- Friction face of a gripper jaw that carries soft packs of rock wool, wrapped in film, between two jaws.
- Jaw: painted steel, flat over a width of 425 mm. Heights count from its lower edge.
- Pack: 24 kg, its end face 600 wide, from 56 below that edge to 279 above it.
- Each jaw presses with 742 N. Together they must hold at least three times the pack's weight.
- The film mustn't tear, and the wool shouldn't be crushed.
- Worn pads are changed on site.
- Dust, damp, 2,000 pieces a year.

Three times the weight is 3 x 24 x 9.81 = 706 N, held by 2 x 742 N of pressing force. That asks for a friction of 0.48, more than painted steel on film can be trusted with. Rubber should give about 0.6, or 3.8 times the weight; this has to be tried on dusty film.

The pad is nearly as large as the flat face and the pack allow: 410 x 260. It stays clear of the jaw's bends and below the pack's upper edge. The pressure is then 742 / 106,600 = 0.007 MPa, gentle on wool.

Two millimetres are enough, because the pack itself is soft and evens out the contact. A thicker pad would only shear more under load. Corners of 15 give the film no point to catch on and are slow to peel.

EPDM sheet stands damp and ageing. The pad is cut flat, without holes, and glued on, so no screw head touches the film.

CAD program (CadQuery, mm):

```python
"""Jaw pad, glued on by its face at z = 0.

Y points up. The origin is the pad's middle, 134 above the jaw's lower edge, so the pad reaches from 4 to 264.
"""

import cadquery as cq

JAW_PAD = (410, 260, 2)  # rubber: 2 x 740 N x 0.6 hold 3.8 times the pack's weight
size = JAW_PAD[:2]
thick = JAW_PAD[2]
corner = 15

plate = cq.Workplane("XY").rect(*size).extrude(thick).edges("|Z").fillet(corner)

result = plate
```
